A 50 mm thick cable harness comes up the right side of a robot's elbow and turns inward over the top of the gearbox. It needs a support at that turn, where one cable tie will hold it. The 50 mm sleeve ends just before the tie; there the leads lie bare, in a bundle 40 mm thick.

Measure from the midpoint of two M8 threads, 32 mm apart on a level line, in the gearbox's upright right face. The harness's centre passes 69 mm above that point, 54 mm forward and 30 mm inboard of the face. Another bracket on the same face ends 14 mm below the threads, so stay above it.

The harness flexes with every elbow movement: allow 100 N in any direction. Splashes are common. Plan for 400 a year.

The harness lies inboard of the mounting face and above it, so an upright plate with a tab folded inward can carry it from below. One bend is enough. I choose 5 mm S355, laser cut, bent at an 8 mm radius and powder-coated.

The tab is 44 mm wide. Its top lies 27 mm below the harness's centre, 7 mm under the bare leads, and the tie draws them down onto it. Two 5.5 mm holes, 24 mm apart across the harness, take the tie. The plate continues upward on the outer side as a fence, and its front end slopes down beside the harness. The moving leads would chafe on square laser-cut edges: those of the tab and the fence that face the harness are rounded to 1 mm before coating, and so are the upper mouths of the tie holes.

The lower edge is 11 mm under the threads and clears the neighbouring bracket by 3 mm. The weakest section is through the two 9 mm screw holes, where 34 mm of width is left. A sideways 100 N gives 6,900 N mm / 142 mm³ = 49 MPa in bending. The harness also lies forward of the threads and inboard, so a pull twists the plate too. With the whole 93 mm from the threads to the harness's centre as the lever, the worst direction gives at most about 9,300 N mm / 142 mm³ = 65 MPa. S355 yields at 355 MPa.

The model, in CadQuery:

```python
"""Harness guide. x points forward, y inboard and z up; the midpoint of the two M8 threads, on the mounting face, is at (152, -135, 84)."""

import math
import cadquery as cq

SIDE_PAD_Y = -135
GUIDE_SCREWS = [(136, 84), (168, 84)]
SCREW_CLEARANCE = 9
STRUT_THICK = 5
STRUT_RADIUS = 8
EDGE_ROUND = 1  # on the edges that face the harness, where bare leads move
GUIDE_TIE = [(0, 11), (0, 35)]
TIE_HOLE = 5.5
TAB_WIDTH, TAB_LENGTH, TAB_CORNER = 44, 46, 5
TAB_X = 184
level = 134  # where the bend starts

# The fence's corners (x, z) or (x, z, radius)
FENCE = [(126, 73, 4), (178, 73, 4), (178, 138), (184, 138), (184, level), (228, level), (228, 138), (236, 138),
         (274, 104, 3), (292, 128, 3), (244, 172, 50), (114, 172, 4), (114, 134), (126, 134)]

fence = (
    cq.Workplane("XZ", origin=(0, SIDE_PAD_Y, 0))
    .polyline([corner[:2] for corner in FENCE]).close()
    .pushPoints(GUIDE_SCREWS).circle(SCREW_CLEARANCE / 2)
    .extrude(STRUT_THICK)
)
for x, z, *radius in FENCE:
    if radius:
        corner = cq.selectors.NearestToPointSelector((x, SIDE_PAD_Y - STRUT_THICK / 2, z))
        fence = fence.edges(corner).fillet(radius[0])

# The bend and the tab, drawn from the side
bend_y = SIDE_PAD_Y + STRUT_RADIUS
outer = STRUT_RADIUS + STRUT_THICK
end_y = bend_y + TAB_LENGTH
slant = math.sqrt(0.5)
tab = (
    cq.Workplane("YZ", origin=(TAB_X, 0, 0))
    .moveTo(SIDE_PAD_Y, level)
    .threePointArc((bend_y - STRUT_RADIUS * slant, level - STRUT_RADIUS * slant), (bend_y, level - STRUT_RADIUS))
    .lineTo(end_y, level - STRUT_RADIUS)
    .lineTo(end_y, level - outer)
    .lineTo(bend_y, level - outer)
    .threePointArc((bend_y - outer * slant, level - outer * slant), (bend_y - outer, level))
    .close()
    .extrude(TAB_WIDTH)
    .edges("|Z and >Y").fillet(TAB_CORNER)
)
tie_holes = (
    cq.Workplane("XY", origin=(TAB_X + TAB_WIDTH / 2, bend_y, level - outer))
    .pushPoints(GUIDE_TIE).circle(TIE_HOLE / 2)
    .extrude(STRUT_THICK)
)
piece = fence.union(tab.cut(tie_holes))


# The fence's rim on the harness's side; from there the round runs on along the smooth joins, down the bend and about the tab
def faces_harness(edge):
    centre = edge.Center()
    rim = abs(centre.y - SIDE_PAD_Y) < 0.1 and centre.z > level + 1
    mouth = edge.geomType() == "CIRCLE" and abs(centre.z - (level - STRUT_RADIUS)) < 0.1
    return rim or mouth


result = piece.edges().filter(faces_harness).fillet(EDGE_ROUND)
```
